- In a turbomolecular pump, stator discs alternate with the rows of a spinning rotor. This part sets one disc's distance and holds it.
- Rotor: 140 across, 36,000 rpm. The row inside this part is 9 high and needs 0.7 free above and below, and 0.5 round its tips.
- Stator disc: 9 thick, in two loose halves. Its solid rim is 146.9 outside and 141 inside.
- All lies in a barrel with a 150 bore. Next in the stack follows another distance piece, with a centring step of 146.95 diameter, 1.4 high.
- The stack is drawn together with up to 48 kN, which must pass through the stator rims.
- High vacuum, up to 80 °C.
- Datum for heights: the face toward the inlet.
- Two per pump, 60 a year.

The halves of the stator have to be kept together and on centre, or they touch the rotor. A plain ring would only set the distance, so this one also has a skirt.

The ring's body is 9 + 2 x 0.7 = 10.4 high with a 141 bore, which gives the rotor its gaps. Above it the skirt, 147 inside, closes round both halves and then takes the next piece's step. The ring has the same step, 146.95 across and 1.4 high, at its inlet end. So each piece centres the next, and the 149.9 outside only has to slip into the barrel.

The skirt ends at 20.6, 0.2 short of the next shoulder. The clamping force therefore goes through the stator's rim: 48,000 N / 1,330 mm² = 36 MPa, well within 6061-T6.

It is turned from aluminium tube. The skirt is only 1.45 thick, so it is cut before parting off, while the tube still supports it. The other end is then faced and its step turned.

CAD program (CadQuery, mm):

```python
"""Coarse spacer."""

import cadquery as cq

PILOT_PLAY = 0.05
STAGES = {"coarse": (2, 30, 9, 20, 40), "middle": (2, 42, 5, 32, 30), "fine": (5, 52, 4, 32, 20)}
ROTOR_D = 140
BLADE_GAP = 0.7
TIP_GAP = 0.5
STACK_D = 150
NEST_D, NEST_DEEP = 147, 1.4  # each spacer ring's skirt closes round a stator's halves and centres on the next ring

STACK_BORE = ROTOR_D + 2 * TIP_GAP
stage = "coarse"

stator = STAGES[stage][2]
r, bore, spigot, height = (STACK_D - 0.1) / 2, STACK_BORE / 2, (NEST_D - PILOT_PLAY) / 2, stator + 2 * BLADE_GAP
skirt = height + stator + NEST_DEEP - 0.2
ring = (
    cq.Workplane("XZ")
    .polyline([(bore, 0), (spigot, 0), (spigot, NEST_DEEP), (r, NEST_DEEP), (r, skirt), (NEST_D / 2, skirt), (NEST_D / 2, height), (bore, height)])
    .close()
    .revolve(360, (0, 0), (0, 1))
)

result = ring
```
